Bare epoxy over a copper winding tends to crack as the coil heats and cools, so its outer wall needs reinforcement. The winding's outside is two half circles of radius 161.5 mm, with centres 62 mm apart; the finished resin surface lies at radius 165, except at the front, where it stands out to a flat face at least 16.5 mm off the winding, with room for wires and terminals. The coil is 600 mm high. At the front, wires come out of the winding at 169, 300 and 431 mm above the coil's foot, within a width of 96 mm. They then run up or down to brass terminals between 89 and 489 mm. All are already brazed in place when this part goes on. Resin must soak right through it under vacuum. There are 900 coils a year.

The reinforcement has to follow the copper closely and still leave resin outside it. Open glass mesh, wound 1 mm thick directly on the winding, takes up the first part of the 3.5 mm wall. The last 2.5 mm stays clear resin, so no glass reaches the surface.

It is 580 mm high and stops 10 mm short of each end of the coil, where resin closes over its edges.

The terminals are already brazed on, so the wires can't be threaded through small holes. One window, 104 wide and 520 high, is cut in the front instead. It clears the wires by 4 mm on each side and runs from 40 to 560 mm, past the highest and lowest terminals. The price is a front without this mesh behind the terminals, just where the resin is thickest, at 16.5 mm or more. There the need for reinforcement is missed, and the resin may crack. Before the coil is cast, pieces of open glass mat must be packed into the front, behind and between the wires and terminals, up to 2.5 mm short of the flat face.

The part in build123d (millimetres):

```python
"""Outer mesh. Glass mesh in the outer wall, cut open where the winding's ends come out.
z = 0 is the mesh's lower edge, 10 above the coil's foot; the front faces -Y."""

from build123d import *

FRONT, REAR = -1, 1  # the HV side and the LV side
CENTRE = {FRONT: -27, REAR: 35}
WINDING_IN, MESH_T, MESH_H, MESH_WINDOW = 139.5, 1, 580, (104, 520)
ENAMELLED_D, INTERLAYER_T = 2.45, 0.3  # two plies of glass mesh lie under each layer of wire
LINE_LAYERS = (43, 43, 43, 43, 43, 42, 42, 42)
LAYER_PITCH = ENAMELLED_D + INTERLAYER_T
WINDING_OUT = WINDING_IN + len(LINE_LAYERS) * LAYER_PITCH
FACE_Y = -205


def oblong(radius):
    """The plan of a coil surface about its limb."""
    with BuildSketch(mode=Mode.PRIVATE) as plan:
        with Locations((0, (CENTRE[REAR] + CENTRE[FRONT]) / 2)):
            SlotCenterToCenter(CENTRE[REAR] - CENTRE[FRONT], 2 * radius, rotation=90)
    return plan.sketch


def ring(outside, bore, height):
    with BuildPart() as part:
        with BuildSketch():
            add(outside)
            add(bore, mode=Mode.SUBTRACT)
        extrude(amount=height)
    return part.part


def oblong_tube(inner, outer, height):
    return ring(oblong(outer), oblong(inner), height)


tube = oblong_tube(WINDING_OUT, WINDING_OUT + MESH_T, MESH_H)
with BuildPart() as mesh:
    add(tube)
    with BuildSketch(Plane.XZ), Locations((0, MESH_H / 2)):
        Rectangle(*MESH_WINDOW)
    extrude(amount=-FACE_Y, mode=Mode.SUBTRACT)

result = mesh.part
```
